A technician reads two lamps per port at a router's front panel, but the lamps sit on the circuit board behind the port's metal cage. This part brings their light forward.

Datum: the cage mouth's centre on the board's top, y rearward, z up, in mm.

- Lamps shine upward at x ±5, y 53; stay at least 1 above the board there.
- Panel windows: 3.4 square at x ±5, z 13.6, in sheet from y 0.3 to 1.3.
- The cage between is 14.5 wide, 9.45 high and 49 long. Its roof, 0.25 thick, has a 1.8 hole at x 0, y 20.
- The board, 1.6 thick, has a 1.8 hole at x 0, y 52, with 5 free below.
- Ports repeat every 20.
- It must stay put without screws. Air up to 50 °C.
- 240,000 a year.

Clear polycarbonate, injection moulded in a polished tool, carries the light and stands 50 °C easily. Both channels are one moulding: two bars 2.8 mm square, joined by two bridges. That leaves 0.3 mm round each bar in its window, and chamfered noses find the windows as the board slides in.

Each bar has a leg over its lamp that drops to 1.2 mm above the board. Above the leg a 45° face turns the light forward. The bars run 12.2 mm over the board, so they clear the cage's roof by 2.75 mm.

Two posts on the centreline hold it. The front one stands on the roof with a short 1.6 mm peg in the hole. The rear one passes through the board, and its end is melted into a 2.8 mm head, 0.8 mm high, well inside the space below. The program draws this head as melted; for the mould, `staked = False` gives a straight 1.6 mm peg that stands 2.45 mm out below the board. Bars, bridges and legs have 1° of draft, the rear post 0.7° and the front one 3°, so that the part leaves the mould; the pegs are straight.

CAD program (CadQuery, mm):

```python
"""Light pipe. Two bars turn the light of the lamps behind a cage forward into the panel's windows. Its origin is the cage's."""

import math

import cadquery as cq

STANDOFF, PCB_T = 6, 1.6
PCB = STANDOFF + PCB_T  # top of the board
PORT_PITCH = 20
WINDOW_DX = 5
WINDOW_Z = 21.2
BAY_H = 8.95
CAGE_T = 0.25
CAGE_H = BAY_H + 2 * CAGE_T
PIPE_BAR = 2.8
LED_Y = 53
ROOF_PEG_Y = 20
PEG = 1.6
STAKE = 2.8
STAKE_H = 0.8
BAR_Z = WINDOW_Z - PCB - PIPE_BAR / 2  # the light pipe's parting plane
staked = True

half, nose, rear, lead = PIPE_BAR / 2, 0.7, LED_Y + PIPE_BAR / 2, 0.5
bars = (
    cq.Sketch()
    .push([(-WINDOW_DX, (nose + rear) / 2), (WINDOW_DX, (nose + rear) / 2)])
    .rect(PIPE_BAR, rear - nose)
    .reset()
    .vertices("<Y")
    .chamfer(lead)  # it leads the bars into the panel's windows
)
pipe = cq.Workplane("XY", origin=(0, 0, BAR_Z)).placeSketch(bars).extrude(PIPE_BAR, taper=1)

# mirrors, and the lead-in on top
top = BAR_Z + PIPE_BAR
for points in (
    [(nose, top - lead), (nose + lead, top), (nose, top)],
    [(rear, BAR_Z + 0.4), (rear, top), (rear + 0.4 - PIPE_BAR, top)],
):
    pipe = pipe.cut(cq.Workplane("YZ").polyline(points).close().extrude(PORT_PITCH / 2, both=True))

# bridges
pipe = pipe.union(
    cq.Workplane("XY", origin=(0, 0, BAR_Z))
    .pushPoints([(0, ROOF_PEG_Y), (0, LED_Y - 1)])
    .rect(2 * WINDOW_DX, PIPE_BAR)
    .extrude(1.5, taper=1)
)

# legs down to the lamps, with 1 degree of draft
leg = BAR_Z - 1.2
tip = PIPE_BAR - 2 * leg * math.tan(math.radians(1))
for x in (-WINDOW_DX, WINDOW_DX):
    pipe = pipe.union(
        cq.Workplane("XY", origin=(x, LED_Y, BAR_Z))
        .rect(PIPE_BAR, PIPE_BAR)
        .workplane(offset=-leg)
        .rect(tip, tip)
        .loft(ruled=True)
    )

for y, seat, peg in ((ROOF_PEG_Y, CAGE_H, CAGE_T), (LED_Y - 1, 0, PCB_T)):  # posts on the cage's roof and in the board
    post = cq.Solid.makeCone(half - 0.15, half, BAR_Z - seat, cq.Vector(0, y, seat))
    pipe = pipe.union(cq.Workplane(obj=post))
    pipe = pipe.union(cq.Workplane("XY", origin=(0, y, seat)).circle(PEG / 2).extrude(-peg))

tail = STAKE if staked else PEG  # it is heat-staked under the board
pipe = pipe.union(
    cq.Workplane("XY", origin=(0, LED_Y - 1, -PCB_T))
    .circle(tail / 2)
    .extrude(-STAKE_H * (STAKE / tail) ** 2)
)

result = pipe
```
